Beside a linear module a drag chain, 25 mm wide, rolls out as the axis moves, and it needs a floor. Lengths run back from the module's motor flange, heights from the middle of the extrusion's side slot, widths out from its side. The chain's middle is 22.5 mm out. It leaves a tray whose floor is 8.5 mm high and ends at 130 mm, and it touches down as far back as about 530 mm. The extrusion ends at 443 mm; its slot takes M4 nuts. A switch 8 mm thick sits on the slot from 362 to 390 mm, up to 9.5 mm high, with its lead behind it, and sockets stand beyond the extrusion's end. Three cable clips with M4 screws must hang underneath. The load is only chain and leads, indoors; 200 a year.

A long light floor with one fixed edge suits bent sheet: 1.5 mm DC01, laser-cut, bent twice and powder coated. It runs from 170 to 540 mm, so the chain still has a floor at full travel.

Its top is 8.2 mm high, 0.3 mm below the tray's, so that no link catches on its front edge. The inner flange is left out around the switch and past 440 mm. In both places the floor starts 9.5 mm out, which clears the 8 mm switch and still lies under the chain, whose edge is 10 mm out.

The last screw sits at 425 mm, so 115 mm hang free. The turned-up outer edge stiffens that length. I make the floor 49 mm wide to put the clips' screws 41 mm out, where their heads miss the chain by about 2 mm.

The part in build123d (millimetres):

```python
"""Chain runway."""

import functools
from build123d import *

CLEAR = {3: 3.4, 4: 4.5, 5: 5.5, 6: 6.6}
BEAM_H = 20
SHEET = 1.5
TRAY_LIP = 9.5
TRAY_UP, TRAY_DOWN = 7, 7  # its flange, about the slot
RUNWAY_START, RUNWAY_END, RUNWAY_W = 170, 540, 49
RUNWAY_TABS, RUNWAY_SCREWS = ((RUNWAY_START, 355), (410, 440)), (185, 340, 425)  # its flange leaves out the limit switch
RUNWAY_UP = TRAY_UP - 0.3  # its floor never stands proud of the tray's
RUNWAY_EDGE = 9.5  # where its floor starts beside switch and sockets, from the extrusion's side
RUNWAY_CLIPS, RUNWAY_CLIP_X = (200, 315, 435), 41  # screws of the clips that hang under it
LOW = (Align.CENTER, Align.CENTER, Align.MIN)


def spot(at, way, across=None):
    """A place whose z axis points out of a face."""
    return Plane(origin=at, z_dir=way, x_dir=across).location


def bent_section(*line, sheet=SHEET):
    """The section of a sheet that is bent square at each inner point of its middle line."""
    points = [Vector(p) for p in line]
    lefts = [(b - a).normalized().rotate(Axis.Z, 90) * (sheet / 2) for a, b in zip(points, points[1:])]
    shifts = [lefts[0], *(a + b for a, b in zip(lefts, lefts[1:])), lefts[-1]]
    with BuildSketch() as section:
        with BuildLine():
            Polyline(*(p + s for p, s in zip(points, shifts)), *[p - s for p, s in zip(points, shifts)][::-1], close=True)
        make_face()
        for point, shift, before, after in zip(points[1:], shifts[1:], lefts, lefts[1:]):
            inward = shift if before.cross(after).Z > 0 else -shift
            fillet(section.vertices().sort_by_distance(point + inward)[0], sheet)
            fillet(section.vertices().sort_by_distance(point - inward)[0], 2 * sheet)
    return section.sketch


def tray_line(width, under=TRAY_UP):
    floor = under + SHEET / 2
    return [(SHEET / 2, -TRAY_DOWN), (SHEET / 2, floor), (width - SHEET / 2, floor), (width - SHEET / 2, TRAY_UP + TRAY_LIP)]


RUNWAY_GAPS = [(RUNWAY_TABS[0][1], RUNWAY_TABS[1][0]), (RUNWAY_TABS[1][1], RUNWAY_END)]


@functools.cache
def make_chain_runway():
    """x out from the extrusion's side, y up from its slot, z toward the front from the base motor's flange"""
    with BuildPart() as runway:
        extrude(bent_section(*tray_line(RUNWAY_W, RUNWAY_UP)).moved(Location((0, 0, -RUNWAY_END))), amount=RUNWAY_END - RUNWAY_START, dir=(0, 0, 1))
        for start, end in RUNWAY_GAPS:
            with Locations((0, 0, -end)):
                Box(2 * RUNWAY_EDGE, BEAM_H, end - start, align=LOW, mode=Mode.SUBTRACT)
        with Locations(*[spot((SHEET, 0, -z), (1, 0, 0)) for z in RUNWAY_SCREWS],
                       *[spot((RUNWAY_CLIP_X, RUNWAY_UP + SHEET, -z), (0, 1, 0)) for z in RUNWAY_CLIPS]):
            Hole(CLEAR[4] / 2, SHEET)
    return runway.part


result = make_chain_runway()
```
